At the front of a space telescope, a round housing holds the small mirror. Its front end is open and needs a cover that keeps light and dirt out.

- The housing is 140 mm outside and 124 mm inside at its rim.
- The rim has four M3 threads, 7 mm deep, on a radius of 66 mm.
- Light for the main mirror passes outside a radius of 134 mm from the axis; stay well clear of it.
- Nothing should stand up from the cover's front.
- It comes off for access to the three screws that hold the mirror's mount.
- Launch gives 10 g. Twelve are needed a year.

A plain disc does most of this. I turn it to 150 mm in diameter and 3 mm thick, from a slice of 6061 bar that leaves room for the spigot too, 4.5 mm in all. It overhangs the housing by 5 mm all round and stays far inside the 134 mm radius, so it costs no light.

Underneath, a spigot 123.8 mm in diameter and 1.5 mm deep enters the 124 mm bore. It centres the cover and puts a step in the joint, so light has no straight way in. Its edge is chamfered to find the bore.

The four M3 screws are countersunk, which leaves the front flat. Their heads take 1.9 mm of the 3 mm. The cover weighs 0.19 kg, so 10 g is 19 N over four screws, and thickness is set by the countersinks rather than by load. It is painted.

The model, in OpenSCAD:

```openscad
// Secondary cap.

$fn = 96;
eps = 0.01;

CLEAR = 3.4;       // clearance hole for M3
CONE_HEAD = 2.24;  // ISO 10642 head over thread diameter

HUB_D = 140;
CAP = [150, 3];    // diameter, thickness
CAP_SCREW_M = 3;
CAP_SCREW_R = 66;
CAP_SCREW_COUNT = 4;
CAP_SCREW_START = 45;

CAP_PROFILE = [
    [0, -1.5],
    [HUB_D - 17.2, -1.5],
    [HUB_D - 16.2, -1],
    [HUB_D - 16.2, 0],
    [CAP[0], 0],
    [CAP[0], CAP[1]],
    [0, CAP[1]]
];

module bolt_circle(r, count, start = 0) {
    for (k = [0 : count - 1])
        rotate(start + 360 * k / count)
            translate([r, 0, 0])
                children();
}

// A hole down from z = 0, open at both ends.
module drill(d, depth) {
    translate([0, 0, -depth - eps])
        cylinder(d = d, h = depth + 2 * eps);
}

module countersink(m, depth) {
    r = CONE_HEAD * m / 2;
    drill(CLEAR, depth);
    translate([0, 0, m / 2 - r])
        cylinder(r1 = m / 2, r2 = r + eps, h = r - m / 2 + eps);
}

// A body of revolution from a closed list of [diameter, z].
module turn(profile) {
    rotate_extrude($fn = 360)
        polygon([for (p = profile) [p[0] / 2, p[1]]]);
}

module secondary_cap() {
    difference() {
        turn(CAP_PROFILE);
        translate([0, 0, CAP[1]])
            bolt_circle(CAP_SCREW_R, CAP_SCREW_COUNT, CAP_SCREW_START)
                countersink(CAP_SCREW_M, CAP[1]);
    }
}

secondary_cap();
```
